Inside a lifting column, this part joins the lead screw's nut to the rod that carries a crate deck, and guides both without letting them turn. With z = 0 on the nut's 59 mm flange, the nut's 30 mm body rises 35 mm and its flange has four M4 holes on a 49 mm circle; the rod is a 40 mm tube with a 34 mm bore, and the column is eight-sided inside, 62.4 mm across its main flats, where four pads of 28 x 46 mm run that need 6.2 mm of depth each, centred at z = 27 with screws 16 mm above and below. The screw pushes with 1,000 N, 1,500 N at peak, and an off-centre crate adds 660 N sideways; 50 are made a year.

Pads that need 6.2 mm on every side of a 62.4 mm bore leave a body 50 mm across. I mill it from 6061 as an eight-sided block 50 mm high, with its corners cut by 7 mm to suit the column.

A 30.2 mm hole clears the nut's body through an 8 mm floor, and above it a 40.04 mm bore takes 42 mm of the rod. The rod stands on that floor, so the lifting force passes in compression and not through screws.

Beside the flats the wall is only 5 mm thick. That is enough for the M4 pad screws, whose threads go right through it. On the diagonals it is 10 mm, so the four M6 set screws that lock the rod against turning and pulling out go there, at z = 32.

Four M4 threads, 10 mm deep, hold the nut from below. The bore is chamfered to start the rod.

The model, in CadQuery:

```python
"""Piston."""

from math import radians, sqrt, tan
import cadquery as cq

LEAD_IN = 0.5
SLIP = 0.04  # play of a pilot
PITCH = {3: 0.5, 4: 0.7, 5: 0.8, 6: 1, 8: 1.25, 10: 1.5, 12: 1.75}

TUBE_Z = 189
RETAINER_T = 4
LIFT_DOWN = 5
NUT_Z = TUBE_Z + RETAINER_T + LIFT_DOWN
NUT_FLANGE_T = 12
NUT_D = 30
NUT_SCREWS = (49 / 2, 45, 360, 4)  # radius, start angle, sweep, count
PISTON, PISTON_CUT, PISTON_H, PISTON_FLOOR = 50, 7, 50, 8
PISTON_Z = NUT_Z + NUT_FLANGE_T
PAD_UP = 27
PAD_SCREWS = (16, -16)
ROD_D = 40
PISTON_SCREW_Z = PISTON_Z + 32


def tap(size, depth):
    """A blind thread, upwards from z = 0; the core hole runs three pitches further and ends in the drill's point."""
    core = round(size - PITCH[size], 1) / 2
    core_depth = depth + 3 * PITCH[size]
    return (
        cq.Workplane("XZ")
        .polyline([
            (0, 0),
            (size / 2, 0),
            (size / 2, depth),
            (core, depth),
            (core, core_depth),
            (0, core_depth + core / tan(radians(59))),
        ])
        .close()
        .revolve(360, (0, 0, 0), (0, 1, 0))
    )


PAD_HEIGHTS = [PISTON_Z + PAD_UP + z for z in PAD_SCREWS]

piston = (
    cq.Workplane("XY")
    .rect(PISTON, PISTON)
    .extrude(PISTON_H)
    .edges("|Z")
    .chamfer(PISTON_CUT)
    .faces(">Z")
    .workplane(origin=(0, 0, PISTON_H))
    .cboreHole(NUT_D + 0.2, ROD_D + SLIP, PISTON_H - PISTON_FLOOR)
    .faces("<Z or >Z")
    .edges("%CIRCLE")
    .chamfer(LEAD_IN)
)

nut_thread = tap(4, 10).val()
piston = piston.cut(
    cq.Workplane("XY").polarArray(*NUT_SCREWS).eachpoint(lambda place: nut_thread.moved(place))
)

pad_holes = (
    cq.Workplane("YZ", origin=(PISTON / 2, 0, 0))
    .pushPoints([(0, z - PISTON_Z) for z in PAD_HEIGHTS])
    .circle(4 / 2)
    .extrude(-6)
)
corner_hole = (
    cq.Workplane("YZ", origin=((PISTON - PISTON_CUT) / sqrt(2), 0, PISTON_SCREW_Z - PISTON_Z))
    .circle(6 / 2)
    .extrude(-11)
)
for angle in range(0, 360, 90):
    piston = piston.cut(pad_holes.rotate((0, 0, 0), (0, 0, 1), angle))
    piston = piston.cut(corner_hole.rotate((0, 0, 0), (0, 0, 1), angle + 45))

result = piston
```
